In a transformer's low-voltage coil, a copper bar lies upright on the outside of the last foil turn and collects its current. In a short circuit it is thrown outward. Design what holds it to the coil. Sizes are in mm from the coil's axis.

- The foil is 600 high and round, with an outer radius of 182. At the rear it is flattened, and the bar, 80 wide and 10 thick with edges rounded to 2, lies on the flat with its outer face at 182.
- An opposite bar runs 32 further in. At the peak of 61 kA they repel with 2 × 10⁻⁷ × 61,000² / 0.032 = 23 N per mm of height at the foil's top. The force falls to nothing at the bottom; the total is 4.7 kN.
- Outside is a cylinder with a bore of radius 193. Sticks 10 thick keep a cooling duct open between.
- The flux induces 15.4 V in any closed turn.
- Hot-spot class H, 180 °C.
- 900 a year.

The bar is pushed outward along the foil's whole height, so it is held along all 600 by a bandage wound round coil and bar together. Resin-bonded glass tape suits this: it is strong in tension, and a closed ring of it carries no current, where a metal band would be a shorted turn.

Between foil and sticks there is 193 - 182 - 10 = 1, so the bandage is 1 thick. That is enough. The tape lies flat over the bar, bends round its edges and runs straight back to the round foil, which it meets 25° from the middle. It therefore pulls the bar inward at 25° on each side. At the top edge the tension is 23 / (2 × sin 25°) = 27 N per mm of height, or 27 MPa in the tape, a small part of what resin-glass bears.

The corners over the bar are rounded to 2 inside, like the bar's edges, but they turn through only 25°, so the tape as drawn stands up to 0.65 off the rounded edges. Wound tight, it settles on them and pulls at 24° instead of 25°; the tension at the top is then 28 N per mm, which changes nothing.

The part in CadQuery (millimetres):

```python
"""LV bandage. Resin-glass tape over the last turn and the phase bar, which a fault throws outward with 5 kN."""

from math import atan2, cos, degrees, radians, sin
import cadquery as cq

BAND_T = 1
OUTER_PACK_R = (172, 182)
BANDAGE_R = (OUTER_PACK_R[1], OUTER_PACK_R[1] + BAND_T)
FOIL_W = 600
BAR_W = 80
BAR_EDGE_R = 2
SIDES = (-1, 1)


def polar(r, angle):
    """A point round a limb; angles run from the front toward +x."""
    return r * sin(radians(angle)), -r * cos(radians(angle))


def inner_turn(radius, eye):
    """Round, and drawn flat over a lead bar at the rear."""
    corner = BAR_W / 2 * radius / eye
    right, left = (polar(radius, 180 + s * 2 * degrees(atan2(corner, radius))) for s in SIDES)
    return (
        cq.Workplane("XY")
        .moveTo(*right)
        .lineTo(corner, radius)
        .lineTo(-corner, radius)
        .lineTo(*left)
        .threePointArc((0, -radius), right)
        .close()
        .extrude(FOIL_W)
        .edges("|Z")
        .edges(">Y")
        .fillet(BAR_EDGE_R + radius - eye)
    )


result = inner_turn(BANDAGE_R[1], BANDAGE_R[0]).cut(inner_turn(BANDAGE_R[0], BANDAGE_R[0]))
```
